- Seats a drone's landing-gear case under the boom that carries it. Two share each boom, 50 apart.
- Datum: the boom's axis. The boom is an octagonal tube, 36 wide and 46 high, with 10 × 45° bevels.
- Below: the case's flat roof, 29 under the axis and 78 wide, with M4 threads 26.2 to each side. It leaves 6.5 each way along the boom, as other screws' heads stand on it.
- Above: a thin strap whose ears end 0.13 above the axis. Its M4 screws pass through this part into the roof.
- At a 2.5 g landing the outer one is pressed with 1.1 kN. The inner one's screws are pulled with 0.65 kN.
- 120 a year.

It has to fill the space between an octagon and a flat roof, and press on the tube without denting it. I mill it from 6061-T6 as a block, 61 mm wide and 10 mm along the boom.

The recess touches only the two lower bevels and leaves the flats 0.3 mm of room. The boom then centres itself, and small errors in the profile's width don't matter. Each bevel bears over about 11 × 10 mm. The 1.1 kN landing load puts 780 N on each, or 7 MPa.

The top faces stop 0.13 mm below the boom's axis. With the strap's own gap this leaves 0.25 mm, so the screws first draw the strap tight and then seat its ears. Holes of 4.5 mm pass the screws straight down, with 5.6 mm of metal between hole and recess.

The model, in CadQuery:

```python
"""Boom saddle, drawn upside down: the boom's axis is x, and the face for the roof lies at z = 29."""

import cadquery as cq

HALF_GAP = 29
M4_CLEAR = 4.5
ARM_W = 36
ARM_H = 46
ARM_BEVEL = 10
ARM_CORNER = 3.5
CLAMP_T = 10
CLAMP_ROOM = 0.3
STRAP_BOLT, STRAP_REACH = 26.2, 30.5
STRAP_GAP = 0.25  # the screws draw a strap tight round the boom until its ears seat on the saddle

# The boom's section, with its four flats moved outward so that only the bevels bear.
w, h, bevel = ARM_W / 2 + CLAMP_ROOM, ARM_H / 2 + CLAMP_ROOM, ARM_BEVEL + 2 * CLAMP_ROOM
half = [(w - bevel, -h), (w, bevel - h), (w, h - bevel), (w - bevel, h)]
points = half + [(-x, -y) for x, y in half]
octagon = cq.Sketch().polygon(points + points[:1]).vertices().fillet(ARM_CORNER)

boom = cq.Workplane("YZ").placeSketch(octagon).extrude(CLAMP_T, both=True)

result = (
    cq.Workplane("XY", origin=(0, 0, STRAP_GAP / 2))
    .box(CLAMP_T, 2 * STRAP_REACH, HALF_GAP - STRAP_GAP / 2, centered=(True, True, False))
    .edges("|X and >Z")
    .fillet(1)
    .cut(boom)
    .faces(">Z")
    .workplane(origin=(0, 0, HALF_GAP))
    .pushPoints([(0, -STRAP_BOLT), (0, STRAP_BOLT)])
    .hole(M4_CLEAR)
)
```
